A satellite antenna stands on a thin mast above a survey drone, and this part is the mast's foot. It sits on a 2 mm deck plate, through which an M4 screw comes up 6 mm on its axis; the mast is a tube of 7 mm outside diameter whose lower end must lie 28 mm above the plate. Tube, antenna and antenna seat weigh about 62 g with their centre some 205 mm up, and should be held at 2 g in any direction, outdoors; the yearly need is 4,000.

Everything here lies on one axis, so the part is turned from 6061-T6 bar, parted off and tapped, then anodised.

The load is small: 0.062 kg × 19.6 m/s² × 205 mm = 0.25 N m. The foot is 18 mm across, so tipping about its edge pulls on the screw with only 0.25 / 0.009 = 28 N. One central M4 thread is enough; it is 8 mm deep, which leaves the screw's 6 mm room to spare.

Above the foot a cone leads to a 12 mm shank, solid from the thread up to the tube's end, so the stiffest section is where the bending is greatest. The top 22 mm form a 7.1 mm socket, which gives the adhesive a long, thin joint. Its wall is about 1.45 mm, and the outside narrows to 10 mm there to save mass.

The model, in CadQuery:

```python
"""Survey mast base."""

import cadquery as cq

PITCH = {2: 0.4, 2.5: 0.45, 3: 0.5, 4: 0.7, 5: 0.8}
TAP_RUN_OUT = 2.5
SURVEY_BASE = 50
SURVEY_TUBE_D = 7
SURVEY_TUBE_Z = 28


def turn(*profile):
    """Revolves (radius, z) corners about z."""
    return cq.Workplane("XZ").polyline(profile).close().revolve(360, (0, 0), (0, 1))


def drill(d, z, depth):
    return cq.Workplane("XY", origin=(0, 0, z)).circle(d / 2).extrude(depth)


def tap(d, z, depth):
    """Blind threads, with the core hole running on."""
    return drill(d, z, depth).union(drill(d - PITCH[d], z, depth + TAP_RUN_OUT))


def make_survey_mast_base():
    base = turn((0, 0), (9, 0), (9, 3), (6, 8), (6, 24), (5, 28), (5, SURVEY_BASE - 0.5), (4.5, SURVEY_BASE), (0, SURVEY_BASE))
    return base.cut(drill(SURVEY_TUBE_D + 0.1, SURVEY_TUBE_Z, SURVEY_BASE)).cut(tap(4, 0, 8))


result = make_survey_mast_base()
```
